On a steel table, one base must hold a camera station's mechanisms in line; two a year. From the camera's axis, x along the feed and y rearward: bushes of 30 mm drop through at 0, 0; a mast foot, x ±50, y -100 to -80, takes M8 screws from below at x ±36; a 460 mm rail lies on y 95, its middle at x -55, with eight M4 screws at 60 mm pitch; end stops stand on that line at x -305 and 195; a part track covers x -330 to -35.5, y -50 to 20; a guide block covers x 155 to 200, y ±50; two ways, on which a sliding gate rests, cover x -33 to 18, y 32 to 56 and y -56 to -32, each with M5 screws on its middle line at x -23 and 2. The table has 6 mm pins at x -290 and 165, y 62. A clamp on the mast pushes 101 N at the camera's axis; temperature may vary by 20 K.

Everything that must line up sits on one milled plate of 6061-T6, so the places of its holes count, not those in the table. All dowel holes are reamed in the first set-up.

The plate is 15 mm thick. The mast's M8 heads sink 8.5 mm into the underside and leave 6.5 mm of metal; M6 threads get two and a half diameters. The outline is 550 x 186 mm, with a 150 mm wide stem only where the mast stands. A 60 mm hole gives the falling bush 15 mm all round.

Over the 455 mm between the table's pins, aluminium grows about 0.1 mm more than steel in 20 K. One pin therefore fits a round hole and the other a slot, cut from below, which is 9 mm long and still guides sideways. Six M8 screws hold the plate down.

The model, in CadQuery:

```python
"""Tooling plate."""

import cadquery as cq

CLEAR = {3: 3.4, 4: 4.5, 5: 5.5, 6: 6.6, 8: 9, 10: 11}  # ISO 273 medium
LEAD_IN = 0.5
DOWEL, SLIP = 6, 0.03  # ISO 2338 pins: pressed into one piece, a slip fit in the other
FEED_TRAVEL, EJECTOR_TRAVEL = 300, 100
EJECTOR_TIP = 38
ROD_GRIP = 10
BED_T = 15
BED_X, BED_Y, BED_STEM = (-335, 215), (-53, 133), (150, -100)
BED_SCREWS, BED_DOWELS = ((-322, 50), (-322, 123), (204, 62), (204, 123), (-63, -88), (63, -88)), ((-290, 62), (165, 62))
DROP_D, DOWEL_SLOT = 60, (9, 8.5)
RAIL_X = -55
RAIL_Y = 95
RAIL_PITCH = 60
RAIL_SCREW_X = [(k - 3.5) * RAIL_PITCH for k in range(8)]
CARRIAGE_X = -205
CARRIAGE_L = 140
STOP, STOP_SCREW_PITCH, ABSORBER_COLLAR, REST_PAD_H = (20, 40, 50), 27, (16, 15), 5
STOP_REACH = ABSORBER_COLLAR[1] + STOP[0] / 2
STOP_X = (CARRIAGE_X - CARRIAGE_L / 2 - REST_PAD_H - STOP_REACH, CARRIAGE_X + CARRIAGE_L / 2 + FEED_TRAVEL + REST_PAD_H + STOP_REACH)
TRACK_SCREWS, TRACK_DOWELS = [(-250, -30), (-155, -30), (-60, -30)], [(-225, -30), (-85, -30)]
GUIDE_WEB = 20
GUIDE_SCREWS, GUIDE_DOWELS = [(x, y) for x in (7, 38) for y in (-43, 43)], ((22.5, -43), (22.5, 43))
GATE_X = (-35, 47)
EJECTOR_X = GATE_X[1] - ROD_GRIP + EJECTOR_TIP + EJECTOR_TRAVEL - GUIDE_WEB
WAY_Y = 44
WAY_SCREW_X = (-23, 2)
MAST, MAST_Y, MAST_SCREW_X, MAST_DOWEL_X = (100, 20, 475), -80, 36, 16

WAY_HOLES = [(x, side * WAY_Y) for side in (-1, 1) for x in WAY_SCREW_X]
STOP_HOLES = [(x, RAIL_Y + side * STOP_SCREW_PITCH / 2) for x in STOP_X for side in (-1, 1)]
RAIL_HOLES = [(RAIL_X + x, RAIL_Y) for x in RAIL_SCREW_X]
MAST_HOLES, MAST_DOWELS = ([(side * x, MAST_Y - MAST[1] / 2) for side in (-1, 1)] for x in (MAST_SCREW_X, MAST_DOWEL_X))
GUIDE_HOLES, GUIDE_PINS = ([(EJECTOR_X + x, y) for x, y in points] for points in (GUIDE_SCREWS, GUIDE_DOWELS))

(x0, x1), (y0, y1), (stem, y2) = BED_X, BED_Y, BED_STEM
inner_corners = cq.selectors.BoxSelector((-stem / 2 - 1, y0 - 1, -BED_T), (stem / 2 + 1, y0 + 1, 0))

bed = (
    cq.Workplane("XY")
    .polyline([(x0, y0), (-stem / 2, y0), (-stem / 2, y2), (stem / 2, y2), (stem / 2, y0), (x1, y0), (x1, y1), (x0, y1)])
    .close()
    .extrude(-BED_T)
    .edges("|Z and (<X or >X or <Y)")
    .fillet(3)
    .edges(inner_corners)
    .fillet(10)
)

# holes from the top face
bed = (
    bed.pushPoints([(0, 0)]).hole(DROP_D)
    .pushPoints(BED_SCREWS).hole(CLEAR[8])
    .pushPoints(RAIL_HOLES).hole(4)  # M4
    .pushPoints(GUIDE_HOLES + WAY_HOLES).hole(5)  # M5
    .pushPoints(STOP_HOLES + TRACK_SCREWS).hole(6)  # M6
    .pushPoints(TRACK_DOWELS + GUIDE_PINS + MAST_DOWELS).cskHole(DOWEL, DOWEL + 2 * LEAD_IN, 90)
    .pushPoints(MAST_HOLES).hole(CLEAR[8])
    .pushPoints(BED_DOWELS[:1]).cskHole(DOWEL + SLIP, DOWEL + SLIP + 2 * LEAD_IN, 90)
)

# screw heads and dowel slot in the underside
bed = (
    bed.copyWorkplane(cq.Workplane("XY", origin=(0, 0, -BED_T)))
    .pushPoints(MAST_HOLES)
    .circle(14 / 2)
    .cutBlind(8.5)
    .pushPoints(BED_DOWELS[1:])  # the second dowel lies in a slot, which takes up pitch error and heat
    .slot2D(DOWEL_SLOT[0], DOWEL + SLIP)
    .cutBlind(DOWEL_SLOT[1])
)

result = bed
```
